The top hatch of a drone's nose closes on a flat plywood ring, 15 mm wide, about 670 mm long and 320 mm across at its widest, which follows the shell. This part keeps dust and drizzle out between that ring and the flat frame in the hatch. With the hatch latched, the two faces stand 2.1 mm apart at the latches. A hook at the nose and two small draw latches hold the hatch and together should not have to pull more than about 700 N. The hook passes down through the ring's opening, which begins 30 mm behind the nose. It has 0.7 mm of play under the ring, and the latches sit about 500 mm behind it. The hatch is opened several times a day, outdoors, from −10 to 40 °C. 100 are needed a year.

The seal has to fill 2.1 mm without fighting the latches, so softness matters most. I take polyethylene sponge 3 mm thick, which closes by 0.9 mm, or 30 %. It needs about 35 kPa for a quarter of its thickness, so about 42 here. Along the sides and across the rear the ring is about 8 mm wide. Toward the nose it is wider, and in all it covers about 0.0145 m². With the faces 2.1 mm apart all round, one layer makes 0.0145 × 42,000 = 610 N; covering the whole 15 mm would nearly double it.

The outer edge lies about 5 mm inside the ring's edge, so the sponge can bulge without being caught in the seam. At the nose the seal widens up to the opening, where the hook passes. It is laser-cut from sheet as one closed ring, which leaves no butt joint to leak and needs no cutting die.

At the nose one layer would hardly seal. The sponge lifts the hatch there until the hook bears, so the faces stand 2.1 + 0.7 = 2.8 mm apart and would squeeze 3 mm by only 0.2 mm, which the sheet's own spread in thickness can use up. The front 250 mm therefore has a second layer on top, 1 mm thick, cut from self-adhesive sheet of the same sponge. Together they close by 1.2 mm at the hook, or 30 %. Where the second layer ends, the faces stand about 2.5 mm apart, so the single layer behind it is still squeezed by 0.5 mm.

The doubled part covers about 0.0059 m² and closes by about a third, which takes about 50 kPa. The other 0.0086 m² closes by about 30 % on average, so 42 again. That makes 0.0059 × 50,000 + 0.0086 × 42,000 = 660 N, within the 700. The nose is pressed down by hand, with the hatch's rear raised, to slip the hook under the ring.

The part in FreeCAD (millimetres):

```python
"""Hatch seal."""

import math

import FreeCAD as App
import Part
from FreeCAD import Vector

GLUE = 0.1  # bond line
POD_MID = 790  # widest line and thrust line
POD_WALL = 1.2
POD_DRAFT = 3
POD_ROWS = [(-799, 5, 781, 797, 2.4, 0), (-795, 17, 757, 810, 2.5, 0), (-784, 32, 724, 829, 2.6, 0), (-760, 53, 674, 863, 2.7, 0), (-700, 88, 594, 938, 2.9, 0),
            (-600, 129, 549, 1029, 3.2, 0), (-480, 157, 547, 1096, 3.3, 0), (-370, 164, 551, 1116, 3.4, 0), (-280, 159, 554, 1106, 3.5, 0), (-200, 151, 556, 1082, 3.6, 0),
            (-80, 141, 558, 1040, 3.7, 0), (100, 129, 562, 997, 3.5, 3), (200, 119, 583, 965, 3.2, 3), (300, 107, 637, 942, 3.4, 3), (420, 88, 712, 916, 4.4, 3)]
SEAM_NOSE = (-800, 0, 795)
SEAM_ANGLE = 19
COAMING_DROP = 1.8
COAMING_END = 668
SEAL = 3
NOSE_LAYER, NOSE_LAYER_END = 1, 250  # a second layer, where the hook's play lets the faces stand wider apart
TONGUE_AT = 30


def sin(angle):
    return math.sin(math.radians(angle))


def cos(angle):
    return math.cos(math.radians(angle))


def tan(angle):
    return math.tan(math.radians(angle))


SEAM = App.Placement(Vector(*SEAM_NOSE), App.Rotation(Vector(0, 1, 0), -SEAM_ANGLE))


def even(rows, count):
    """Rows at steps that grow evenly from the nose, on curves that pass through the given ones and never overshoot."""
    steps = [math.hypot(b[0] - a[0], max(abs(v - u) for u, v in zip(a[1:], b[1:]))) for a, b in zip(rows, rows[1:])]
    rates = [[(v - u) / h for u, v in zip(a, b)] for a, b, h in zip(rows, rows[1:], steps)]
    slopes = [rates[0], *([2 * p * q / (p + q) if p * q > 0 else 0 for p, q in zip(a, b)] for a, b in zip(rates, rates[1:])), rates[-1]]
    out = []
    for i in range(count):
        s, k = (0.3 * i / (count - 1) + 0.7 * (i / (count - 1)) ** 2) * sum(steps), 0
        while k < len(steps) - 1 and s > steps[k]:
            s, k = s - steps[k], k + 1
        t, h = s / steps[k], steps[k]
        out.append([(1 + 2 * t) * (1 - t) ** 2 * a + t * (1 - t) ** 2 * h * p + t * t * (3 - 2 * t) * b + t * t * (t - 1) * h * q
                    for a, b, p, q in zip(rows[k], rows[k + 1], slopes[k], slopes[k + 1])])
    return out


def flank(x, half, belly, top, fullness, draft):
    """The right half of a pod section, from the back to the belly: points at even steps, each with the way along the curve."""
    fine = []
    for k in range(401):
        out = sin(k * 0.45) ** (2 / fullness) if 0 < k < 400 else 0
        high = top - POD_MID - tan(draft) * half * out if k < 200 else belly - POD_MID + tan(POD_DRAFT) * half * out
        fine.append(Vector(x, half * out, POD_MID + high * abs(cos(k * 0.45)) ** (2 / fullness)))
    run = [0]
    for a, b in zip(fine, fine[1:]):
        run.append(run[-1] + (b - a).Length)
    between = []
    for k in range(1, 16):
        s = run[-1] * k / 16
        i = next(j for j in range(400) if run[j + 1] > s)
        way = (fine[i + 1] - fine[i]).normalize()
        between.append((fine[i] + way * (s - run[i]), way))
    return [(fine[0], Vector(0, cos(draft), -sin(draft))), *between, (fine[-1], Vector(0, -cos(POD_DRAFT), -sin(POD_DRAFT)))]


def spline(points, start, end):
    """A smooth cubic edge through points one parameter step apart, with the given end tangents."""
    last = len(points) - 1
    parts, factors = [start], [0]
    for i in range(1, last):
        factor = 1 / (4 - factors[-1])
        parts.append(((points[i + 1] - points[i - 1]) * 3 - parts[-1]) * factor)
        factors.append(factor)
    tangents = [end]
    for part, factor in zip(reversed(parts), reversed(factors)):
        tangents.append(part - tangents[-1] * factor)
    tangents.reverse()
    after = [p + t * (1 / 3) for p, t in zip(points, tangents)]
    before = [p - t * (1 / 3) for p, t in zip(points, tangents)]
    poles = [points[0], after[0], *(after[i] * 2 - before[i + 1] for i in range(1, last)), before[-1], points[-1]]
    curve = Part.BSplineCurve()
    curve.buildFromPolesMultsKnots(poles, [4] + [1] * (last - 1) + [4], [float(i) for i in range(last + 1)], False, 3)
    return curve.toShape()


def pod_flanks():
    return [flank(*row) for row in even(POD_ROWS, 26)]


def pod_body(inset=0.0):
    """The pod's outer form, or what lies so far inside it."""
    flanks, sections = pod_flanks(), []
    for fore, here, aft in zip([flanks[0], *flanks], flanks, [*flanks[1:], flanks[-1]]):
        normals = [Vector(0, -way.z, way.y) for _, way in here]
        slopes = [(b - a).dot(normal) / (b.x - a.x) for (a, _), (b, _), normal in zip(fore, aft, normals)]
        shift = slopes[8] / math.hypot(1, slopes[8])
        normals[0], normals[-1] = [Vector(0, 0, 1 / normal.z) for normal in (normals[0], normals[-1])]  # the ends stay on the centre plane
        points = [p + (Vector(shift, 0, 0) - normal * (math.hypot(1, slope) - slope * shift)) * inset for (p, _), normal, slope in zip(here, normals, slopes)]
        step = sum((b - a).Length for a, b in zip(points, points[1:])) / 16
        edge = spline(points, here[0][1] * step, here[-1][1] * step)
        sections.append(Part.Wire([edge, edge.mirror(Vector(0, 0, 0), Vector(0, 1, 0))]))
    return Part.makeLoft(sections, True, False, False, 8)


def pod_room(wall=POD_WALL):
    """What frames and pads may fill."""
    return pod_body(wall + 2 * GLUE)


def centred_rectangle(length, width):
    return Part.makePlane(length, width, Vector(-length / 2, -width / 2, 0))


def pod_section(plane):
    """The room's outline in a plane, in that plane's coordinates."""
    room = pod_room().transformed(plane.inverse().toMatrix())
    return room.common(centred_rectangle(4000, 4000)).Faces[0]


def seam_ring(height, width, inset):
    """A flat ring inside the seam, from the nose to just ahead of the wing."""
    outline = pod_section(SEAM * App.Placement(Vector(0, 0, height), App.Rotation()))
    box = outline.optimalBoundingBox(True, True)

    def inside(by, start):
        scale = (box.XMax - by - start) / box.XLength
        shape = outline.transformGeometry(App.Matrix(scale, 0, 0, start - box.XMin * scale,
                                                     0, 1 - by / box.YMax, 0, 0,
                                                     0, 0, 1, 0,
                                                     0, 0, 0, 1))
        return shape.common(centred_rectangle(2 * (COAMING_END - by), 500)).Faces[0]

    return inside(inset, box.XMin + 2 * inset).cut(inside(inset + width, TONGUE_AT)).Faces[0]


seal = seam_ring(-COAMING_DROP, 8, 5).extrude(Vector(0, 0, SEAL + NOSE_LAYER))
# a single layer from here aft
seal = seal.cut(Part.makeBox(COAMING_END, 500, 2 * NOSE_LAYER, Vector(NOSE_LAYER_END, -250, SEAL)))

result = seal
Part.show(result)
```
